This link of a 10 kg robot joins shoulder and elbow, whose parallel axes are 750 mm apart, and stands on one side of both. Take the shoulder reducer's output face as x = 0, with x toward the reducers and z from shoulder to elbow. That output is Ø150, with twelve M10 on 120 mm and a 10 mm dowel; the elbow's, at x = 17, is Ø94, with nine M8 on 70 mm and an 8 mm dowel. Both hold grease. Steel rings 4 mm thick, Ø140 and Ø87, lie under the heads of their screws and spread the load on the link. Two stop blocks, 50 × 45 × 36 mm, ride on the link, their striking faces on radii 34° either side of z and centred 146 mm out. Two Ø40 elbow buffers at x = 50 must be struck by something near z = 572. A Ø30 conduit is clamped outside at z = 175 and 615. A 6 mm pin sets each axis's zero: it passes through the link at y = -44, z = -120 into the shoulder's housing, and at y = 0, z = 834 into the elbow's. Peaks are 1,960 Nm at the shoulder and 612 at the elbow; 400 a year, used indoors.

Stiffness at low weight asks for a closed box, and 400 a year suits a sand casting in A356 round one core. The box has 7 mm walls and tapers toward the elbow, as the moment does. Even the full 1,960 Nm on its smallest beam section gives 1,960,000 / 65,000 mm³ = 30 MPa.

Three windows in the inner face and two in the outer carry the core and let the sand out. They lie in the middle of the faces, where bending stress is low.

Each output sits in a round seat with an O-ring recess. The Ø150 seat is 0.1 mm over size, so that the dowel beside it can enter. A cast rib backs the stop blocks and takes their blow, so their M6 screws don't. The lug for the elbow's buffers has a thicker wall under it.

Three milled feet on each hub carry the arm on its fixture while both seats are cut in one holding. This keeps the axes parallel.

The model, in CadQuery:

```python
"""Lower arm. J2 is the shoulder, J3 the elbow. The origin is on J2's axis, and the shoulder reducer's output face is at x = -124."""

import math
import cadquery as cq

ARM_LENGTH = 750  # J2 to J3
STOCK = 3  # machining allowance on castings
DRAFT = math.tan(math.radians(1.5))
LEAD = 0.5  # lead-in chamfer of seats
MILLED_PLAY = 0.1  # a carrier's seat of over 100 is milled, not bored, and is so much wider that the dowel beside it goes in
ZERO_PIN = 6
POINT, JIG_POINT = math.tan(math.radians(20)), math.tan(math.radians(31))  # 140 degree drills on the mill, 118 in the jig
PITCH = {3: 0.5, 4: 0.7, 5: 0.8, 6: 1, 8: 1.25, 10: 1.5, 12: 1.75, 16: 2}
TAP_DRILL = {3: 2.5, 4: 3.3, 5: 4.2, 6: 5, 8: 6.8, 10: 8.5, 12: 10.2}
CLEAR = {3: 3.4, 4: 4.5, 5: 5.5, 6: 6.6, 8: 9, 10: 11, 16: 17.5}
CENTRE = [(0, 0)]


def at_angle(radius, angle, centre=(0, 0)):
    return centre[0] + radius * math.cos(math.radians(angle)), centre[1] + radius * math.sin(math.radians(angle))


def ring(pcd, count, start=0, centre=(0, 0)):
    return [at_angle(pcd / 2, start + 360 * k / count, centre) for k in range(count)]


def grid(us, vs):
    return [(u, v) for u in us for v in vs]


def shifted(spots, *centres):
    return [(u + cu, v + cv, *rest) for cu, cv in centres for u, v, *rest in spots]


def oblong(u0, u1, v0, v1, radius=0):
    return [(u0, v0, radius), (u1, v0, radius), (u1, v1, radius), (u0, v1, radius)]


def square(side, radius=0, centre=(0, 0)):
    return oblong(centre[0] - side / 2, centre[0] + side / 2, centre[1] - side / 2, centre[1] + side / 2, radius)


def disc(d, centre=(0, 0)):
    return square(d, d / 2, centre)


def both_v(half):
    """The whole of an outline that is symmetric about v = 0."""
    return half + [(c[0], -c[1], *c[2:]) for c in reversed(half) if c[1]]


def both_u(half):
    return half + [(-c[0], *c[1:]) for c in reversed(half) if c[0]]


def bends(corners):
    """For each corner: the ways in and out, and the angle between them (left is positive)."""
    spots = [complex(*c[:2]) for c in corners]
    ways = [(b - a) / abs(b - a) for a, b in zip(spots, spots[1:] + spots[:1])]
    return [(p, a, b, math.atan2((b / a).imag, (b / a).real)) for p, a, b in zip(spots, ways[-1:] + ways, ways)]


def arcs(corners):
    """For each corner: its arc's start, middle and end."""
    out = []
    for (p, a, b, turn), corner in zip(bends(corners), corners):
        radius = corner[2] if len(corner) > 2 else 0
        reach = radius * math.tan(abs(turn) / 2)
        centre = p - a * reach + a * 1j * math.copysign(radius, turn)
        middle = centre + (p - centre) / abs(p - centre) * radius if radius else p
        out.append([(q.real, q.imag) for q in (p - a * reach, middle, p + b * reach)])
    return out


def inset(corners, by, least=1):
    """The outline moved inward; a round corner keeps a radius of least."""
    hand = math.copysign(1, sum(turn for *_, turn in bends(corners)))
    out = []
    for (p, a, b, turn), corner in zip(bends(corners), corners):
        q = p + (a + b) / abs(a + b) * 1j * hand * by / math.cos(turn / 2)
        radius = corner[2] if len(corner) > 2 else 0
        out.append((q.real, q.imag, radius and max(radius - by * hand * math.copysign(1, turn), least)))
    return out


def outline(workplane, corners):
    """A closed wire through the corners, each (u, v) or (u, v, radius)."""
    rounds = arcs(corners)
    path = workplane.moveTo(*rounds[0][0])
    for (start, middle, end), following in zip(rounds, rounds[1:] + rounds[:1]):
        if math.dist(start, end) > 1e-6:
            path = path.threePointArc(middle, end)
        if math.dist(end, following[0]) > 1e-6:
            path = path.lineTo(*following[0])
    return path.close()


def cross_section(plane, level, corners):
    return outline(cq.Workplane(plane).workplane(offset=level), corners)


def lofted(plane, rows):
    """A loft through rows of (level, outline)."""
    wires = [cross_section(plane, level, corners).val() for level, corners in rows]
    return cq.Workplane(obj=cq.Solid.makeLoft(wires, True))


def drafted(corners, parting, *ends):
    """A prism along x that narrows from its parting toward one end, or toward both."""
    return lofted("YZ", [(level, inset(corners, abs(level - parting) * DRAFT)) for level in sorted((parting, *ends))])


def turned(profile, centre=(0, 0)):
    """A profile of (radius, level, corner radius) revolved about an axis along x."""
    return outline(cq.Workplane("YX", origin=(0, *centre)), profile).revolve(360, (0, 0), (0, 1))


class Cut:
    def __init__(self, kind, name, way, level, at, d, depth, over):
        self.kind, self.name, self.way, self.level = kind, name, way, level
        self.at, self.d, self.depth, self.over = at, d, depth, over


def Facing(name, way, level, corners, over=STOCK + 1):
    return Cut("face", name, way, level, corners, 0, 0, over)


def Pocket(name, way, level, corners, depth, over=0):
    return Cut("pocket", name, way, level, corners, 0, depth, over)


def Bore(name, way, level, at, d, depth, over=0):
    return Cut("bore", name, way, level, at, d, depth, over)


def Seat(name, way, level, at, d, depth):
    """An H7 bore with a lead-in."""
    return Cut("seat", name, way, level, at, d, depth, 0)


def Drill(name, way, level, at, d, depth, over=0):
    return Cut("drill", name, way, level, at, d, depth, over)


def JigDrill(name, way, level, at, d, depth, over):
    return Cut("jig", name, way, level, at, d, depth, over)


def Ream(name, way, level, at, d, depth):
    return Cut("ream", name, way, level, at, d, depth, 0)


def Tap(name, way, level, at, m, depth, over=0):
    return Cut("tap", name, way, level, at, m, depth, over)


def pilot_hole(cut):
    """Diameter and depth of the hole that is drilled first."""
    if cut.kind == "tap":
        return TAP_DRILL[cut.d], cut.depth + 3 * PITCH[cut.d]
    return (round(cut.d, 1) - (0.2 if cut.d < 13 else 0.5), cut.depth + 1.5) if cut.kind == "ream" else (cut.d, cut.depth)


def cutters(cut):
    """The solids that a machined feature takes away."""
    sign = 1 if cut.way == "+X" else -1
    if cut.kind in ("face", "pocket"):
        return cross_section("YZ", cut.level - sign * cut.depth, cut.at).extrude(sign * (cut.depth + cut.over))
    r, (pilot, deep) = cut.d / 2, pilot_hole(cut)
    mouth = [(0, -cut.over), (r + LEAD, 0), (r, LEAD)] if cut.kind == "seat" else [(0, -cut.over), (r, -cut.over)]
    below = [(pilot / 2, cut.depth), (pilot / 2, deep)] if cut.kind in ("tap", "ream") else []
    tip = deep + pilot / 2 * {"drill": POINT, "tap": POINT, "ream": POINT, "jig": JIG_POINT}.get(cut.kind, 0)
    profile = [*mouth, (r, cut.depth), *below, (0, tip)]
    one = turned([(radius, cut.level - sign * down) for radius, down in profile])
    return one.newObject([one.val().translate(cq.Vector(0, *p)) for p in cut.at])


def machine(body, cuts):
    for cut in cuts:
        body = body.cut(cutters(cut))
    return body


def face_seal(name, way, level, centre, bore, cord):
    """A recess whose wall backs an O-ring, and squeezes it by a quarter."""
    return Bore(f"{name} O-ring recess", way, level, [centre], bore + 2 * cord, 0.75 * cord)


class Cycloid:
    def __init__(self, name, carrier, face, out_pcd, out_count, out_screw):
        self.name, self.carrier, self.face = name, carrier, face
        self.out_pcd, self.out_count, self.out_screw = out_pcd, out_count, out_screw


DOWEL_GRIP = 10  # a dowel, as thick as the screws, clocks each carrier and stands so deep in it
RV_J2 = Cycloid("cycloidal reducer of RV-80E size, 121:1, 784 Nm", 150, 37, 120, 12, 10)
RV_J3 = Cycloid("cycloidal reducer of RV-25N size, 108:1, 245 Nm", 94, 35, 70, 9, 8)


def carrier_holes(unit, centre=(0, 0)):
    return ring(unit.out_pcd, unit.out_count, 270 + 180 / unit.out_count, centre)


def carrier_dowel(unit, centre=(0, 0)):
    return ring(unit.out_pcd, 1, 270, centre)


def dowel_hole(unit, way, level, centre=(0, 0)):
    return Ream("carrier dowel", way, level, carrier_dowel(unit, centre), unit.out_screw, DOWEL_GRIP + 1)


CLAMP_PITCH = 48
CLAMP_SCREWS = grid((-CLAMP_PITCH / 2, CLAMP_PITCH / 2), (0,))


def either_side(corners):
    return corners, [(-x, y, r) for x, y, r in corners]


J2_SEAT = -87
J2_BUFFER_ANGLE = 34
J2_ZERO_R, J2_ZERO_ANGLE = 128, 250  # the pin passes the arm's pointer into the shoulder's housing while the arm stands upright
ARM_INSIDE, HUB_INSIDE, HUB_OUTSIDE, ARM_PARTING, ARM_WALL = -100, -115, -162, -135, 7
ELBOW_AT, J2_HUB_R, J3_HUB_R = (0, ARM_LENGTH), 115, 70
J2_WELL_R, J3_WELL_R = 74, 47  # round the carrier screws
ARM_ROWS = [
    (0, HUB_INSIDE, -158, 111, 106),
    (105, HUB_INSIDE, -178, 104, 98),
    (182, HUB_INSIDE, -193, 94, 88),
    (204, ARM_INSIDE, -195, 88, 54),
    (330, ARM_INSIDE, -192, 77, 49),
    (460, ARM_INSIDE, -183, 68, 46),
    (600, ARM_INSIDE, -172, 61, 42),
    (ARM_LENGTH, ARM_INSIDE, -159, 62, 44),
]
WINDOWS = [(262, 86, 52), (387, 74, 46), (512, 66, 44)]  # z, length, width
CABLE_WINDOWS = [(278, 120, 44), (505, 110, 44)]  # in the outer face
J2_BUFFER_R, J2_BLOCK = 146, (50, 45, 36)  # each block's length along the radius, its thickness, and its height
LUG_AT, LUG_TOP, LUG_RECESS = (8, 572), -58, 9
LUG = shifted([(-9.5, 18, 6), (21.5, 18, 6), (13, -20, 6), (-31, -20, 5)], LUG_AT)
J3_ZERO = 84  # from J3 to the pin that passes the arm's ear into the elbow while the forearm is square to the arm
ARM_CLAMPS, CLAMP_PAD = grid((12,), (175, 615)), -198
J3_SEAT = -72
J2_FACE, J3_FACE = J2_SEAT - RV_J2.face, J3_SEAT - RV_J3.face
J2_CARRIER_SEAL, J3_CARRIER_SEAL = (96, 2), (50, 2)
J2_SCREW_SEAT, J3_SCREW_SEAT = J2_FACE - 23, J3_FACE - 27


def behind_face(r, back, *corner):
    """A place so far along the front J2 buffer's face, and so far behind it."""
    return (*at_angle(back, J2_BUFFER_ANGLE, at_angle(r, 90 + J2_BUFFER_ANGLE)), *corner)


J2_BUFFERS = both_u([behind_face(J2_BUFFER_R, J2_BLOCK[1] / 2)])
J2_BUFFER_BAYS = either_side([behind_face(r, back, 7) for r, back in ((112, -30), (112, J2_BLOCK[1]), (185, J2_BLOCK[1]), (185, -30))])
J2_RIB, J2_RIB_TOP = both_u([behind_face(120, J2_BLOCK[1] - STOCK, 4), behind_face(178, J2_BLOCK[1] - STOCK, 4), (-52, 184, 6)]), -83
J2_POINTER = [(*at_angle(r, J2_ZERO_ANGLE + off), corner) for r, off, corner in ((105, -14, 0), (J2_ZERO_R + 19, 0, 9), (105, 14, 0))]
J3_EAR, EAR_BACK = both_u([(22, ARM_LENGTH + 55, 0), (10, ARM_LENGTH + J3_ZERO + 10, 8)]), ARM_PARTING - 3
ARM_FEET = [*(at_angle(95, angle) for angle in (0, 180, 270)), *(at_angle(58, angle, ELBOW_AT) for angle in (0, 90, 180))]
ARM_DATUM = HUB_OUTSIDE + 2
ARM_FIXTURE = [
    JigDrill("J2 fixture screw heads", "+X", HUB_INSIDE, ARM_FEET[:3], 14, 7, STOCK + 1),
    JigDrill("J3 fixture screw heads", "+X", ARM_INSIDE, ARM_FEET[3:], 14, 7, STOCK + 1),
    JigDrill("outer fixture screw heads", "-X", ARM_DATUM, ARM_FEET, 14, 5, STOCK + 1),
    Drill("fixture holes", "-X", ARM_DATUM, ARM_FEET, CLEAR[6], ARM_INSIDE - ARM_DATUM),
]
ARM_LEFT = [
    Facing("shoulder face", "+X", HUB_INSIDE, oblong(-130, 130, -150, 118, 9)),
    Facing("elbow face", "+X", ARM_INSIDE, disc(150, ELBOW_AT)),
    Facing("lug", "+X", LUG_TOP, disc(80, LUG_AT)),
    *(Pocket("buffer seat", "+X", J2_RIB_TOP, bay, J2_RIB_TOP - HUB_INSIDE) for bay in J2_BUFFER_BAYS),
    Seat("J2 carrier seat", "+X", HUB_INSIDE, CENTRE, RV_J2.carrier + MILLED_PLAY, HUB_INSIDE - J2_FACE),
    Seat("J3 carrier seat", "+X", ARM_INSIDE, [ELBOW_AT], RV_J3.carrier, ARM_INSIDE - J3_FACE),
    face_seal("J2 carrier", "+X", J2_FACE, (0, 0), *J2_CARRIER_SEAL),
    face_seal("J3 carrier", "+X", J3_FACE, ELBOW_AT, *J3_CARRIER_SEAL),
    Drill("J2 carrier screws", "+X", J2_FACE, carrier_holes(RV_J2), CLEAR[10], 27),
    Drill("J3 carrier screws", "+X", J3_FACE, carrier_holes(RV_J3, ELBOW_AT), CLEAR[8], 31),
    dowel_hole(RV_J2, "+X", J2_FACE),
    dowel_hole(RV_J3, "+X", J3_FACE, ELBOW_AT),
    Ream("J2 zero pin", "+X", HUB_INSIDE, [at_angle(J2_ZERO_R, J2_ZERO_ANGLE)], ZERO_PIN, HUB_INSIDE - EAR_BACK + 1),
    Ream("J3 zero pin", "+X", ARM_INSIDE - 2, [(0, ARM_LENGTH + J3_ZERO)], ZERO_PIN, ARM_INSIDE - EAR_BACK - 1),
    Tap("J2 buffer screws", "+X", HUB_INSIDE, J2_BUFFERS, 6, 15),
    Bore("lug recess", "+X", LUG_TOP, [LUG_AT], 14, LUG_RECESS),
    Tap("lug screw", "+X", LUG_TOP - LUG_RECESS, [LUG_AT], 8, 13),
]
ARM_RIGHT = [
    Bore("feet", "-X", ARM_DATUM, ARM_FEET, 26, 0, STOCK + 1),
    Bore("J2 screw seat", "-X", J2_SCREW_SEAT, CENTRE, 142, 0, STOCK + 1),
    Bore("J3 screw seat", "-X", J3_SCREW_SEAT, [ELBOW_AT], 88, 0, STOCK + 1),
    Tap("J2 grease outlet", "-X", J2_SCREW_SEAT, CENTRE, 8, 26),
    Tap("J3 grease outlet", "-X", J3_SCREW_SEAT, [ELBOW_AT], 8, 30),
    *(Facing("clamp pad", "-X", CLAMP_PAD, oblong(y - 36, y + 36, z - 18, z + 18)) for y, z in ARM_CLAMPS),
    Tap("clamp screws", "-X", CLAMP_PAD, shifted(CLAMP_SCREWS, *ARM_CLAMPS), 5, 12),
]


def arm_section(inner, outer, half, flat):
    """Eight sides, with a ridge at the parting."""
    shoulder = inner - (12 if inner == ARM_INSIDE else 6)
    return both_v([(inner, flat, 4), (shoulder, half - 0.8, 5), (ARM_PARTING, half, 0), (outer + 10, half - 1.2, 8), (outer, half - 16, 8)])


def window(z, length, width):
    return oblong(-width / 2, width / 2, z - length / 2, z + length / 2, 13)


def arm_hub(r, inside):
    return [(0, inside + STOCK), (r - 1, inside + STOCK), (r, ARM_PARTING), (r - 1, HUB_OUTSIDE, 7), (0, HUB_OUTSIDE)]


def screw_well(r, seat):
    return [(0, -200), (r + 4, -200), (r, seat - STOCK, 3), (0, seat - STOCK)]


def arm_outside():
    # the lug of the J3 stop, the rib behind the J2 buffers, the ears of the zero pins, and the pads of the conduit's clamps
    y, z = LUG_AT
    lug_foot = cq.selectors.BoxSelector((ARM_INSIDE - 1, y - 33, z - 22), (ARM_INSIDE + 1, y + 23, z + 20))
    body = (
        lofted("XY", [(z, arm_section(inner + STOCK * (inner == HUB_INSIDE), *rest)) for z, inner, *rest in ARM_ROWS])
        .union(turned(arm_hub(J2_HUB_R, HUB_INSIDE)))
        .union(turned(arm_hub(J3_HUB_R, ARM_INSIDE), ELBOW_AT))
        .cut(turned(screw_well(J2_WELL_R, J2_SCREW_SEAT)))
        .cut(turned(screw_well(J3_WELL_R, J3_SCREW_SEAT), ELBOW_AT))
        .union(drafted(LUG, ARM_INSIDE - 2, LUG_TOP + STOCK))
        .edges(lug_foot)
        .fillet(4)
        .union(drafted(J2_RIB, HUB_INSIDE, J2_RIB_TOP))
        .union(drafted(J2_POINTER, ARM_PARTING, EAR_BACK, HUB_INSIDE + STOCK))
        .union(drafted(J3_EAR, ARM_PARTING, EAR_BACK, ARM_INSIDE - 2))
    )
    for y, z in ARM_CLAMPS:
        body = body.union(
            lofted("YZ", [(-166, oblong(y - 33, y + 33, z - 17, z + 17, 5)), (CLAMP_PAD - STOCK, oblong(y - 32, y + 32, z - 14, z + 14, 4))])
        )
    return body


ARM_ROOM_ROWS = [
    (96, -123, -168, 95, 86),
    (182, -123, -181, 85, 74),
    (215, -107, -188, 80, 52),
    *((z, inner - ARM_WALL, outer + ARM_WALL, half - ARM_WALL, flat - 2) for z, inner, outer, half, flat in ARM_ROWS[4:7]),
    (672, -107, -158, 52, 40),
]


def arm_room(inner, outer, half, flat):
    return both_v([(inner, flat, 6), (inner - 10, half, 6), (outer + 8, half, 6), (outer, half - 13, 6)])


def arm_core():
    """The hollow of the beam, with a print through each window."""
    core = lofted("XY", [(z, arm_room(*sizes)) for z, *sizes in ARM_ROOM_ROWS])
    for at in J2_BUFFERS:
        core = core.cut(turned([(0, -110), (14, -110), (11, HUB_INSIDE - 24, 5), (0, HUB_INSIDE - 24)], at))
    # a thicker wall under the lug
    core = core.cut(cross_section("YZ", ARM_INSIDE - 14, oblong(-70, 70, LUG_AT[1] - 22, LUG_AT[1] + 28)).extrude(14))
    for size in WINDOWS:
        core = core.union(drafted(window(*size), ARM_INSIDE - 10, ARM_INSIDE + 25))
    for size in CABLE_WINDOWS:
        core = core.union(drafted(window(*size), -165, -220))
    return core


arm = machine(arm_outside().cut(arm_core()), ARM_FIXTURE + ARM_RIGHT + ARM_LEFT)

result = arm
```
